- Holds the antenna socket at the tail of a racing quadcopter.
- Datum: centre line, y rearward from the craft's centre, heights from the bottom plate's top face.
- Bottom plate: 2 mm thick, ends at y = 47, with screw holes at (±7.6, 44).
- A clamp plate lies above, its underside at 6.0 and its rear edge at y = 47. It must rest on the arms beside this part, not on this part.
- SMA jack: axis 2.4 high, pointing rearward; hexagon 8 mm across flats with its shoulder at y = 50; 6.35 mm thread, with a nut behind. Its cable leaves forward.
- The antenna's plug starts at y = 55 and is tightened to 0.6 N m.
- Crashes and wet grass.
- 1,500 a year.

The jack must not turn while the antenna is tightened, and the mount must survive knocks. A tough nylon moulding, PA6, forms the hexagonal socket and the legs in one piece.

The socket is 8.3 mm across flats, inside a hexagon of 10.8 mm, so its wall is 1.25 mm. It ends in a 2 mm web with a 6.5 mm hole, which the jack's nut clamps. The outer hexagon reaches below the bottom plate's top face, so it starts at y = 47.3, just behind the plate.

Two ribs, 2.2 mm wide, run forward to 5 mm bosses on the plate. Their 1.7 mm holes take thread-forming screws from below. Tightening the antenna pulls on one screw with about 0.6 N m / 15.2 mm = 39 N and presses the other boss onto the plate.

The legs are 5.5 mm high, 0.5 mm below the clamp plate, so that plate bears on the arms alone.

CAD program (CadQuery, mm):

```python
"""Antenna mount."""

import math

import cadquery as cq

ARM_T = 6
SMA_Z = 2.4
SMA_HOLE = 6.5
SMA_AF = 8
MOUNT_FRONT, MOUNT_SEAT, MOUNT_REAR, MOUNT_AF = 47.3, 50, 52, 10.8
MOUNT_SCREW, MOUNT_BOSS, MOUNT_RIB, MOUNT_RIB_X = (7.6, 44), 5, 2.2, 5.4
MOUNT_H = ARM_T - 0.5

x, y = MOUNT_SCREW
dx, dy = x - MOUNT_RIB_X, y - MOUNT_SEAT

mount = (
    cq.Workplane("XZ", origin=(0, MOUNT_REAR, SMA_Z))
    .polygon(6, MOUNT_AF / math.cos(math.pi / 6))
    .extrude(MOUNT_REAR - MOUNT_FRONT)
)

boss = cq.Workplane("XY").moveTo(x, y).circle(MOUNT_BOSS / 2).extrude(MOUNT_H)
leg = (
    cq.Workplane("XY")
    .moveTo((x + MOUNT_RIB_X) / 2, (y + MOUNT_SEAT) / 2)
    .slot2D(math.hypot(dx, dy) + MOUNT_RIB, MOUNT_RIB, math.degrees(math.atan2(dy, dx)))
    .extrude(MOUNT_H)
    .union(boss)
    .edges("|Z")
    .filter(lambda e: y + 1 < e.Center().y < MOUNT_FRONT)
    .fillet(0.8)
    .faces(">Z")
    .workplane(origin=(x, y, 0))
    .hole(2 * 0.85)
)
mount = mount.union(leg).union(leg.mirror("YZ"))

pocket = (
    cq.Workplane("XZ", origin=(0, MOUNT_SEAT, SMA_Z))
    .polygon(6, (SMA_AF + 0.3) / math.cos(math.pi / 6))  # keeps the jack from turning
    .extrude(MOUNT_SEAT - y)
)
sma_hole = (
    cq.Workplane("XZ", origin=(0, MOUNT_REAR, SMA_Z))
    .circle(SMA_HOLE / 2)
    .extrude(MOUNT_REAR - MOUNT_SEAT)
)

result = mount.cut(pocket).cut(sma_hole)
```
